This lower leaf of a sprung prosthetic foot carries heel and forefoot; places are from the floor under the leg's axis. An upper leaf, 53 mm wide and ending 127 mm ahead, is clamped on it by two M6 bolts 15.4 mm apart, 74 mm ahead and 15.2 mm up, square to a plane rising 17° rearward; a toe cap slides over its front, and back in three steps of 4° for shorter sizes, on a floor of 156.3 mm radius about an axis 155 mm ahead and 160 mm up, with two 3.2 mm webs 23.1 mm apart, which end 185 mm ahead at the longest size, and an M4 screw 167 mm ahead; a heel cup (floor 4 mm up) has M4 screws 16.5 mm each side, 22 mm behind; an arch cover has them 23.1 mm each side, 72 mm ahead; and a rubber bumper reaching 33.8 mm behind carries most heel load and pushes backward. Loads are 1,330 N two million times, and once 3,360 N, at which nothing may break, up to 178 mm ahead, in mud; 1,500 a year.

The worst bending is where the upper leaf ends: 1,330 N × 51 mm = 68 N m. I mould the leaf in PA6-GF30, gated at the tail so that the fibres run along it.

The tongue is 67 mm wide, and 14 mm deep where the upper leaf ends. That is too thick to mould solid, so 2.2 mm grooves from above core it over a 4 mm skin. About 13,000 mm⁴ remain, and the underside sees 34 MPa. The single 3,360 N makes 171 N m and 87 MPa there, and moist PA6-GF30 breaks at about 110 MPa; a tongue 11.4 mm deep would see 129 MPa. The toe cap's floor is fixed, so the depth goes upward. I ask the upper leaf's designer to raise that leaf's tip 2.6 mm, with its underside rising from about 80 mm ahead to suit; the toe cap's designer to raise its roof 2.6 mm at the mouth, and less toward the nose; and the instep cover's designer to raise its front edge as much, clear of the cap. The tongue's top falls to leave about 4 mm at the tip, where the moment is gone. Two wider slots let the toe cap's webs pass.

The arch is solid and only 5.6 mm thick, so that it follows the bumper. Three buttresses on the tail's ribs stop the bumper sliding back, with a 3 mm radius at their feet. Two 3 mm cheeks keep the upper leaf from swinging. The M6 holes are drilled after moulding, so no knit lines lie beside them.

CAD program (FreeCAD, mm):

```python
"""Sole spring."""

import math
import FreeCAD as App
import Part
from FreeCAD import Vector

THROUGH = 60  # a cut this long to each side passes through the whole foot
DRAFT, FLANK_DRAFT = 1, 0.6


def slope(y, z, angle):
    """The plane through this place that rises toward the heel by so many degrees."""
    return App.Placement(Vector(0, y, z), App.Rotation(Vector(1, 0, 0), angle))


def raised(plane, distance):
    """The parallel plane so far above this one."""
    return plane * App.Placement(Vector(0, 0, distance), App.Rotation())


def on(plane, along, above=0):
    """(y, z) of a place given in such a plane."""
    place = plane.multVec(Vector(0, along, above))
    return place.y, place.z


def meet(first, second):
    """(y, z) where two such planes meet."""
    y_dir = first.Rotation.multVec(Vector(0, 1, 0))
    z_dir = second.Rotation.multVec(Vector(0, 0, 1))
    return on(first, (second.Base - first.Base).dot(z_dir) / y_dir.dot(z_dir))


ROCKER_Y, ROCKER_R = -155, 160


def rocker(angle, above=0):
    """The plane that touches the arc so far above the floor, so many degrees behind its lowest point."""
    return raised(slope(ROCKER_Y, ROCKER_R, angle), above - ROCKER_R)


GROOVE_W = 2.2
RIB_PITCH = 7.7
GROOVES = 6
SOLE_SKIN = 4
JOINT = slope(-74, 15.2, 17)
SPRING_BOLT_CLEAR = 6.4
SPRING_BOLT_PITCH = 2 * RIB_PITCH
SOLE_GRIP = 6.5
INSERT_D = 5
INSERT_HOLE_L = 7
INSERT_BOSS_D = 9
LEAD_IN = 0.4
TOE_FLOOR_T, TOE_PLAY = 3.7, 0.1
TONGUE_T, TONGUE_HALF, TONGUE_TIP, TONGUE_ROOT, TONGUE_R = 14, 33.5, -178, -112, 12  # so deep where the upper leaf ends
TONGUE_FALL = 12  # its top falls toward the tip, so that it is evenly stressed
TONGUE_UNDER = TOE_FLOOR_T + TOE_PLAY
TONGUE_TOP = TONGUE_UNDER + TONGUE_T
ARCH_T, ARCH_R, SOLE_EDGE_R = 5.6, 45, 1.5
ARCH_FALL = slope(-23.5, 12.9, -21)
SADDLE = slope(*on(JOINT, 0, SOLE_GRIP), 11)  # the blade lies in a shallow saddle, which keys it lengthwise
POMMEL = slope(*on(SADDLE, -13), -4)  # it rises to the tongue's full depth
TAIL_HALF, TAIL_END, TAIL_R, TAIL_T, TAIL_WALL = 24, 42, 20, 6.5, 2.2
CUP_TOE, CUP_FLOOR_T = -7, 4
CUP_FLOOR = slope(CUP_TOE, CUP_FLOOR_T, FLANK_DRAFT)
TAIL_TOP = raised(CUP_FLOOR, TAIL_T)
# Side views: (y, z) of the corners, with the radius of those that are rounded
SOLE_UNDER = [on(rocker(-12, TONGUE_UNDER), -1),
              (*meet(rocker(-12, TONGUE_UNDER), rocker(13, TONGUE_UNDER)), ROCKER_R - TONGUE_UNDER),
              (*on(rocker(13, TONGUE_UNDER), 4), 20), (*on(JOINT, -14), 20),
              (*meet(JOINT, ARCH_FALL), ARCH_R), (*meet(ARCH_FALL, CUP_FLOOR), 60), on(CUP_FLOOR, THROUGH)]
SOLE_TOP = [on(rocker(TONGUE_FALL, TONGUE_TOP), -THROUGH), (*meet(rocker(TONGUE_FALL, TONGUE_TOP), POMMEL), 30), (*on(POMMEL, 0), 60),
            (*meet(SADDLE, raised(ARCH_FALL, ARCH_T)), ARCH_R + ARCH_T), (*meet(raised(ARCH_FALL, ARCH_T), TAIL_TOP), 45), on(TAIL_TOP, THROUGH)]
ARCH_FRONT, ARCH_REAR = -63, -7  # between these the leaf is solid, and bends under the heel
CHEEK_Y, CHEEK_L, CHEEK_T, CHEEK_TOP, CHEEK_PLAY = -93, 16, 3, 24, 0.2  # two cheeks keep the blade from swinging aside
GROOVE_FRONT = -168
OUTER_GROOVES = [(26.5, GROOVE_FRONT, -102), (25.5, -105, -68)]  # x, front and rear; they pass inside the cheeks
STOP_Y, STOP_L, STOP_TOP, STOP_ROOT_R, STOP_PLAY = 34, 5.6, 19, 3, 0.2
BLADE_W = 53.5
TOE_T = 16.9
WEB_T, WEB_X, WEB_PLAY, WEB_END, WEB_SLOT_L = 3.2, 1.5 * RIB_PITCH, 0.3, -185, 33
LOCK_Y = -167
CUP_SCREW_X, CUP_SCREW_Y = 16.5, 22  # beside the bumper's strut
SKIRT_SCREW_X = 3 * RIB_PITCH
SKIRT_SCREW_Y = -72
SKIRT_SCREW_Z = 10


def lean(length, angle=DRAFT):
    return length * math.tan(math.radians(angle))


def outline(corners):
    """A closed line in XY, with its corners rounded where they have a radius."""
    turns = []
    for before, corner, after in zip([corners[-1], *corners], corners, [*corners[1:], corners[0]]):
        place = Vector(corner[0], corner[1], 0)
        if len(corner) == 2:
            turns.append([place])
            continue
        r = corner[2]
        back = (Vector(before[0], before[1], 0) - place).normalize()
        ahead = (Vector(after[0], after[1], 0) - place).normalize()
        half = back.getAngle(ahead) / 2
        reach = r / math.tan(half)
        middle = place + (back + ahead).normalize() * (r / math.sin(half) - r)
        turns.append([place + back * reach, middle, place + ahead * reach])
    edges = []
    for last, turn in zip([turns[-1], *turns], turns):
        edges.append(Part.LineSegment(last[-1], turn[0]).toShape())
        if len(turn) == 3:
            edges.append(Part.Arc(*turn).toShape())
    return Part.Wire(edges)


def across(corners, half=THROUGH):
    """A closed side view, drawn out to both sides."""
    side_view = App.Placement(Vector(-half, 0, 0), App.Rotation(Vector(1, 1, 1), 120))  # x to y, y to z
    prism = Part.Face(outline(corners)).extrude(Vector(0, 0, 2 * half))
    return prism.transformed(side_view.toMatrix())


def up_to(corners, z):
    """All that lies between a side view and the level z."""
    return across([*corners, (corners[-1][0], z), (corners[0][0], z)])


def parallel(corners, distance):
    """The line so far to the left of this one."""
    ways = [math.atan2(b[1] - a[1], b[0] - a[0]) for a, b in zip(corners, corners[1:])]
    moved = []
    for (y, z, *radius), before, after in zip(corners, [ways[0], *ways], [*ways, ways[-1]]):
        turn = (after - before + math.pi) % math.tau - math.pi
        way, reach = before + turn / 2, distance / math.cos(turn / 2)
        moved.append((y - reach * math.sin(way), z + reach * math.cos(way), *[r - distance * math.copysign(1, turn) for r in radius]))
    return moved


def border(faces):
    """The edges round a group of faces."""
    edges = [edge for face in faces for edge in face.Edges]
    return [edge for edge in edges if sum(edge.isSame(other) for other in edges) == 1]


def is_upright(face):
    u0, u1, v0, v1 = face.ParameterRange
    return abs(face.normalAt((u0 + u1) / 2, (v0 + v1) / 2).z) < 0.1


def drafted(section, z, low, high, angle=FLANK_DRAFT):
    """A prism from low to high, both counted from the level z, where the section has grown by 0; it widens upward."""
    wires = [section(lean(h, angle)).translated(Vector(0, 0, z + h)) for h in (low, high)]
    return Part.makeLoft(wires, True, True)


def post(diameter, length, angle=DRAFT):
    """A drafted round that hangs from z = 0, where it has this diameter, and widens downward."""
    return Part.makeCone(diameter / 2 + lean(length, angle), diameter / 2, length, Vector(0, 0, -length))


def seat_hole(diameter, depth):
    """A hole that hangs from z = 0, with a lead-in."""
    r = diameter / 2
    points = [(0, LEAD_IN), (0, -depth), (r, -depth), (r, -LEAD_IN), (r + 2 * LEAD_IN, LEAD_IN), (0, LEAD_IN)]
    profile = Part.Face(Part.makePolygon([Vector(x, 0, z) for x, z in points]))
    return profile.revolve(Vector(0, 0, 0), Vector(0, 0, 1), 360)


FLIP = App.Placement(Vector(0, 0, 0), App.Rotation(Vector(1, 0, 0), 180))


def flipped(x, y, z):
    """A place with z toward the floor."""
    return App.Placement(Vector(x, y, z), FLIP.Rotation)


def at(places, shape):
    """Copies of a shape at these places."""
    return [shape.transformed(place.toMatrix()) for place in places]


def at_spring_bolts(above):
    """Places on the springs' bolts, so far above the sole spring's underside, with z toward their heads."""
    return [JOINT * flipped(side * SPRING_BOLT_PITCH / 2, 0, above) for side in (1, -1)]


def at_skirt_screws():
    """Places on the skirt's screws, with z toward the floor."""
    return [flipped(side * SKIRT_SCREW_X, SKIRT_SCREW_Y, SKIRT_SCREW_Z) for side in (1, -1)]


def at_cup_screws(above):
    """Places on the heel cup's screws, so far above its tread, with z toward the floor."""
    return [flipped(side * CUP_SCREW_X, *on(CUP_FLOOR, CUP_SCREW_Y - CUP_TOE, above - CUP_FLOOR_T)) for side in (1, -1)]


def at_lock(above):
    """A place on the lock's screw, with z toward the floor."""
    return flipped(0, LOCK_Y, ROCKER_R - math.sqrt(ROCKER_R**2 - (LOCK_Y - ROCKER_Y) ** 2) + above)


def sole_plan(grow=0):
    flank = [(0, TONGUE_TIP), (TONGUE_HALF, TONGUE_TIP, TONGUE_R), (TONGUE_HALF, TONGUE_ROOT, 100), (TAIL_HALF, TAIL_END, TAIL_R), (0, TAIL_END)]
    corners = parallel(flank, -grow)[1:-1]
    return outline([*corners, *[(-x, y, r) for x, y, r in reversed(corners)]])


def slot(x, front, rear, width, grow=0):
    """The outline of a slot that runs along y."""
    r = width / 2 + grow
    a, b = front + width / 2, rear - width / 2
    return Part.Wire([
        Part.LineSegment(Vector(x + r, a, 0), Vector(x + r, b, 0)).toShape(),
        Part.Arc(Vector(x + r, b, 0), Vector(x, b + r, 0), Vector(x - r, b, 0)).toShape(),
        Part.LineSegment(Vector(x - r, b, 0), Vector(x - r, a, 0)).toShape(),
        Part.Arc(Vector(x - r, a, 0), Vector(x, a - r, 0), Vector(x + r, a, 0)).toShape(),
    ])


def slots(x, front, rear, width, *levels):
    """Two drafted slots, so far to each side."""
    return [drafted(lambda grow: slot(side * x, front, rear, width, grow), *levels) for side in (1, -1)]


def sole_grooves():
    """The grooves in tongue and tail, over the skin; they run round the bosses of the inserts."""
    z, low, high = TONGUE_UNDER + SOLE_SKIN, -1, THROUGH / 3
    tongue, tail = [], []
    for k in range(GROOVES // 2):
        x = (k + 0.5) * RIB_PITCH
        tongue += slots(x, GROOVE_FRONT, ARCH_FRONT, GROOVE_W, z, low, high)
        tail += slots(x, ARCH_REAR, TAIL_END, GROOVE_W, z, low, high)
    inside = drafted(lambda grow: sole_plan(grow - TAIL_WALL), z, low, high)
    tail = [groove.common(inside) for groove in tail]
    outer = [groove for place in OUTER_GROOVES for groove in slots(*place, GROOVE_W, z, low, high)]

    # Round the lock's insert
    foot = Vector(0, LOCK_Y, z + low)
    lean_low, lean_high = lean(low, FLANK_DRAFT), lean(high, FLANK_DRAFT)
    boss_r = INSERT_BOSS_D / 2
    ring_r = boss_r + GROOVE_W
    ring = Part.makeCone(ring_r + lean_low, ring_r + lean_high, high - low, foot)
    boss = Part.makeCone(boss_r - lean_low, boss_r - lean_high, high - low, foot)

    room = ring.multiFuse([*tongue, *tail, *outer])
    upright = [place * FLIP for place in at_cup_screws(CUP_FLOOR_T + TAIL_T + 1)]
    room = room.cut([boss, *at(upright, post(INSERT_BOSS_D, TAIL_T))])
    return room.common(up_to(parallel(SOLE_UNDER, SOLE_SKIN), THROUGH))


def buttresses():
    """They stand on the tail's ribs, and their faces sweep into them."""
    root = on(TAIL_TOP, STOP_Y - CUP_TOE, -STOP_PLAY)[1]
    face = [(STOP_Y + lean(STOP_TOP - root), STOP_TOP), (STOP_Y, root, STOP_ROOT_R), (STOP_Y - 2 * STOP_ROOT_R, root)]
    room = across([*face, (face[-1][0], 0), (TAIL_END, 0), (TAIL_END, STOP_TOP)])
    half = (RIB_PITCH - GROOVE_W - STOP_PLAY) / 2

    def section(x, grow):
        w, l = half + grow, STOP_L + grow
        return outline([(x - w, STOP_Y - l), (x + w, STOP_Y - l), (x + w, STOP_Y + l), (x - w, STOP_Y + l)])

    stops = []
    for x in (-RIB_PITCH, 0, RIB_PITCH):
        stop = drafted(lambda grow: section(x, grow), root - 1, 0, STOP_TOP, -FLANK_DRAFT).common(room)
        stops.append(stop.makeChamfer(LEAD_IN, [e for e in stop.Edges if e.CenterOfMass.z > STOP_TOP - 0.01]))
    return stops


def sole_moulding():
    """The sole spring before its bolt holes."""
    sole = drafted(sole_plan, 0, 0, 2 * THROUGH / 3, -FLANK_DRAFT)
    sole = sole.common(across([*SOLE_TOP, *reversed(SOLE_UNDER)]))
    sole = sole.makeFillet(SOLE_EDGE_R, border([f for f in sole.Faces if is_upright(f)]))
    sole = sole.cut(sole_grooves())
    sole = sole.cut(slots(WEB_X, TONGUE_TIP - WEB_T, WEB_END + WEB_SLOT_L, WEB_T + 2 * WEB_PLAY, 0, 0, THROUGH / 2))
    cheek_x = (BLADE_W + CHEEK_T) / 2 - (lean(CHEEK_TOP - 2 * CHEEK_T, FLANK_DRAFT) - CHEEK_PLAY)
    cheeks = slots(cheek_x, CHEEK_Y - CHEEK_L / 2, CHEEK_Y + CHEEK_L / 2, CHEEK_T, CHEEK_TOP, -2 * CHEEK_T, 0, -FLANK_DRAFT)
    # Bosses for the skirt's inserts
    bosses = at(at_skirt_screws(), post(INSERT_BOSS_D, INSERT_HOLE_L + 0.5))
    sole = sole.multiFuse([*cheeks, *buttresses(), *bosses]).removeSplitter()
    sole = sole.cut(at(at_skirt_screws(), seat_hole(INSERT_D, INSERT_HOLE_L)))
    return sole.cut(at([at_lock(TONGUE_UNDER), *at_cup_screws(CUP_FLOOR_T)], seat_hole(INSERT_D, TOE_T)))


result = sole_moulding().cut(at(at_spring_bolts(0), seat_hole(SPRING_BOLT_CLEAR, 2 * SOLE_GRIP)))
Part.show(result)
```
